All customer cables of an indoor vacuum pump plug into this panel; 1,500 a year. It closes an extruded aluminium case, 50 × 137 mm. Places are (across, up) in mm from the middle of the lower edge, seen from the front.

Case threads, M2.5: (±21, 4) and (±21, 133).

M12 sockets, screwed in by M14 × 1 threads 7 mm long: (−9.5, 117.5), (12.5, 117.5), (12.5, 83), (12.5, 60).

D-sub, upright, from behind: (−9.5, 79.5). Flange 12.5 × 39.2 mm, nose 6.2 mm long, M3 posts 33.3 mm apart.

Power inlet, from behind: (7.5, 29). Barrel 18 mm, flange 25 mm square, M3 screws on an 18.5 mm square.

Lamp, 4 mm: (19.5, 71.5).

Behind it, M3 screws up to 4.7 mm deep hold the circuit board's blocks at (−3.15, 53.5) and (−3.15, 105.5), and the earth lead at (−5, 10). They must not show in front.

Two needs pull against each other: hidden threads want a thick panel, and the D-sub wants a thin one. I take 8 mm and mill it thin where needed.

The three blind M3 holes are threaded 5.5 mm deep. With the drill point they reach about 7 mm, so 1 mm of metal still covers them in front. The M12 sockets also find their full 7 mm of thread.

The D-sub's nose is 6.2 mm long and would vanish in 8 mm. Behind it and the power inlet, pockets leave 2 mm of panel, and the nose stands out 4.2 mm. The pockets, 15 × 43 mm and 28 mm square, give the flanges at least 1.2 mm all round. Their corners have a 3.5 mm radius for the cutter.

Four countersunk screws hold the panel flush to the case.

It is milled from 6061 and anodised. Anodising insulates, so the threads, the countersinks and the earth lead's seat stay bare.

The model, in OpenSCAD:

```openscad
// Front plate.

$fn = 96;
eps = 0.01;

CORE_M3 = 2.5;  // tap drill
CLEAR_M2_5 = 2.9;  // clearance holes
CLEAR_M3 = 3.4;
DRIVE_X = -66;
BOX_W = 50;
BOX_H = 137;
PLATE_T = 8;
BOX_BOSS = 8;
BOX_X = DRIVE_X - BOX_W / 2;
PLATE_SINK = 5.7;
PLATE_SCREWS = [for (side = [-1, 1], y = [4, BOX_H - 4]) [side * (BOX_W / 2 - 4), y]];

// M12 sockets in M14 x 1
SOCKETS = [[-9.5, 117.5], [12.5, 117.5], [12.5, 83], [12.5, 60]];
SOCKET_THREAD = 14;

// IEC 60807 shell size A
DSUB_AT = [-9.5, 79.5];
DSUB_POSTS = 33.3;
DSUB_HOLE = [10, 27];
DSUB_HOLE_R = 2.5;
DSUB_POCKET = [15, 43];

POWER_AT = [7.5, 29];
POWER_SCREWS = 18.5;
POWER_D = 18;
POWER_POCKET = 28;
POCKET_R = 3.5;

LAMP_AT = [19.5, 71.5];
LAMP_D = 4;
PANEL_T = 2;

BOARD_T = 1.6;
BOARD_SLOT = 2.1;
BOARD_X = BOX_X - BOX_W / 2 + BOX_BOSS + (BOARD_SLOT - BOARD_T) / 2;
BLOCK_HOLE_AT = 12;
BLOCK_SPAN = 52;
Z_BLOCKS = [for (side = [-1, 1]) DSUB_AT[1] + side * BLOCK_SPAN / 2];
PLATE_BLOCKS = [for (y = Z_BLOCKS) [BOARD_X + BOARD_T + BLOCK_HOLE_AT - BOX_X, y]];
BOND_AT = [-5, 10];
PLATE_TAP = [6.5, 3, 5.5];  // drill depth, thread, thread depth

DSUB_SCREWS = [for (side = [-1, 1]) DSUB_AT + [0, side * DSUB_POSTS / 2]];
POWER_BOLTS = [for (a = [-1, 1], b = [-1, 1]) POWER_AT + [a, b] * POWER_SCREWS / 2];

module rounded_rectangle(size, r) {
    offset(r = r) square([size[0] - 2 * r, size[1] - 2 * r], center = true);
}

// The room of a blind tapped hole with its drill point, from z = 0 downward.
module drilled(d, depth, tap, tap_depth) {
    rotate_extrude()
        polygon([
            [0, -depth - d / 2 * tan(20)],
            [d / 2, -depth],
            [d / 2, -tap_depth],
            [tap / 2, -tap_depth],
            [tap / 2, eps],
            [0, eps]
        ]);
}

module through_holes(d, places) {
    for (at = places)
        translate([at[0], at[1], -PLATE_T - eps])
            cylinder(d = d, h = PLATE_T + 2 * eps);
}

// Its outer face is z = 0.
module rear_plate() {
    difference() {
        translate([-BOX_W / 2, 0, -PLATE_T]) cube([BOX_W, BOX_H, PLATE_T]);
        through_holes(CLEAR_M2_5, PLATE_SCREWS);
        // 90 degree countersinks
        for (at = PLATE_SCREWS)
            translate([at[0], at[1], -PLATE_SINK / 2])
                cylinder(r1 = 0, r2 = PLATE_SINK / 2 + eps, h = PLATE_SINK / 2 + eps);
    }
}

// behind the front plate
module flange_pockets() {
    translate(DSUB_AT) rounded_rectangle(DSUB_POCKET, POCKET_R);
    translate(POWER_AT) rounded_rectangle([POWER_POCKET, POWER_POCKET], POCKET_R);
}

difference() {
    rear_plate();

    through_holes(SOCKET_THREAD, SOCKETS);
    through_holes(POWER_D + 0.5, [POWER_AT]);
    through_holes(LAMP_D, [LAMP_AT]);
    through_holes(CLEAR_M3, concat(DSUB_SCREWS, POWER_BOLTS));

    translate([DSUB_AT[0], DSUB_AT[1], -PLATE_T - eps])
        linear_extrude(PLATE_T + 2 * eps)
            rounded_rectangle(DSUB_HOLE, DSUB_HOLE_R);

    translate([0, 0, -PLATE_T - eps])
        linear_extrude(PLATE_T - PANEL_T + eps)
            flange_pockets();

    for (at = concat(PLATE_BLOCKS, [BOND_AT]))
        translate([at[0], at[1], -PLATE_T])
            rotate([180, 0, 0])
                drilled(CORE_M3, PLATE_TAP[0], PLATE_TAP[1], PLATE_TAP[2]);
}
```
